A small DC motor drives a shaker's crank through a round belt, and this is the pulley on the motor. Heights are from the front face of the motor's flange.

- Shaft: 8 mm across, ending at 23 mm, with a flat 3.5 mm off its axis from 3 mm upward.
- Belt: 4 mm round, 500 mm long when free, to be stretched by 8 to 12%. Its centre line runs at 18.5 mm.
- Driven pulley: 128 mm pitch diameter, 139 mm away.
- The crank reaches 400 rpm, at which the motor should stay below 1,500 rpm.
- Torque: 0.12 N m.
- It must come off the shaft with a hand tool.
- Keep clear of the flange, and don't stand more than 1 mm past the shaft's end.

One per machine, 1,000 machines a year.

To keep the motor under 1,500 rpm, the pitch diameter must exceed 128 x 400 / 1,500 = 34 mm. I choose 38 mm, which gives 1,347 rpm. The belt's path is then about 553 mm, a stretch of 11%.

It is turned from 6061-T6 bar, with groove and bore cut in one chucking so that the belt runs true. The groove has a 2.5 mm radius, a little wider than the belt, and a floor diameter of 34 mm. It is 3.5 mm deep, so most of the belt lies below the rim.

The rim is 41 mm across and 9 mm wide, at the outer end of a 20 mm long body. That body starts 3 mm off the flange and ends with the shaft. Below the rim it narrows to a 20 mm hub, whose 6 mm wall holds an M4 set screw on the shaft's flat. The screw sits 5.5 mm from the motor end, where the rim doesn't block the key.

The model, in CadQuery:

```python
"""Motor pulley. z = 0 is its motor end, 3 mm off the flange's front face; z points to the shaft's end."""

import cadquery as cq

BELT_D = 4
SMALL_PITCH_D = 38
MOTOR_SHAFT = 8
RIM_W, GROOVE_R, GROOVE_DEEP, PULLEY_H, PULLEY_SCREW_Z, SMALL_HUB_D = 9, 2.5, 3.5, 20, 5.5, 20

pitch_d = SMALL_PITCH_D
hub_d = SMALL_HUB_D
bore = MOTOR_SHAFT
screw = 4

floor = (pitch_d - BELT_D) / 2

hub = cq.Workplane("XY").circle(hub_d / 2).extrude(PULLEY_H)
rim = (
    cq.Workplane("XY", origin=(0, 0, PULLEY_H - RIM_W))
    .circle(floor + GROOVE_DEEP)
    .extrude(RIM_W)
)
groove = (
    cq.Workplane("XZ")
    .pushPoints([(floor + 10, PULLEY_H - RIM_W / 2)])
    .slot2D(20, 2 * GROOVE_R)
    .revolve(360, (0, 0, 0), (0, 1, 0))
)
screw_hole = (
    cq.Workplane("YZ", origin=(0, 0, PULLEY_SCREW_Z))
    .circle(screw / 2)
    .extrude(hub_d)
)

wheel = (
    hub.union(rim)
    .cut(groove)
    .faces(">Z")
    .workplane(origin=(0, 0, PULLEY_H))
    .hole(bore)
    .cut(screw_hole)
)

result = wheel
```
